Four starting batteries stand side by side in a generator set's engine room. The tray holds them in place.

- Each battery is 173 x 330 mm at its base and weighs 26 kg. They stand at 173.5 mm pitch, so the row is 693.5 x 330 mm. Their bottom edges are rounded at 5 mm.
- Two legs carry the tray from below, one under each end. Their inner faces are 621 mm apart, and each supports the full depth.
- A separate bar and bolts hold the batteries down, and these pull on the legs.
- The batteries must not slide in any direction, and must lift out upward.
- Spilt acid and water must run off.
- 300 trays a year.

I fold the tray from 3 mm S235 with a 30 mm flange up on each side, weld it to the legs and paint it. Inside it measures 695 x 331 mm, so the row has 1.5 mm of play lengthwise and 1 mm across. The 4 mm inside bends clear the batteries' 5 mm edges.

A 611 x 257 mm window takes out most of the floor, and liquid drains through it. Each battery still rests on a strip along the front and back, 40 mm wide with its bend.

Those strips span 621 mm between the legs, with half of 104 kg on each: 510 N x 621 / 8 = 39,600 N mm. Strip and flange together form an angle with a section modulus of about 700 mm³, so the stress is 56 MPa from the weight alone. The flat strip alone would have 60 mm³ and see 660 MPa, so the flanges are needed for strength as well as for location.

CAD program (CadQuery, mm):

```python
"""Battery tray."""

import cadquery as cq

DIE_OPENING = 8  # of the brake, in thicknesses
PUNCH_R = 4
TRAY = (701, 337, 30)


def bend_radius(t):
    """What air bending gives inside, to half a millimetre; thin sheet takes the radius of the punch."""
    return max(PUNCH_R, round(2 * 0.16 * DIE_OPENING * t) / 2)


def relief(t):
    """How far a flange stops short of a corner where two bends meet."""
    return t + bend_radius(t) + 0.5


def trough(width, depth, length, t):
    """A sheet bent to a U that opens toward +y and runs along z."""
    r = bend_radius(t)
    outer = (
        cq.Workplane("XY")
        .box(width, depth, length, centered=False)
        .edges("|Z and <Y")
        .fillet(r + t)
    )
    inner = (
        cq.Workplane("XY", origin=(t, t, 0))
        .box(width - 2 * t, depth - t, length, centered=False)
        .edges("|Z and <Y")
        .fillet(r)
    )
    return outer.cut(inner)


def pan(width, height, depth, t):
    """A panel in the xz plane with four flanges toward +y."""
    gap = relief(t)
    sides = trough(width, depth, height - 2 * gap, t).translate((0, 0, gap))
    ends = (
        trough(height, depth, width - 2 * gap, t)
        .rotate((0, 0, 0), (0, 1, 0), 90)
        .translate((gap, 0, height))
    )
    return sides.union(ends)


window = (
    cq.Workplane("XZ", origin=(TRAY[0] / 2, 0, TRAY[1] / 2))
    .rect(TRAY[0] - 90, TRAY[1] - 80)
    .extrude(-3)
    .edges("|Y")
    .fillet(10)
)

tray = pan(*TRAY, t=3).cut(window)

result = tray
```
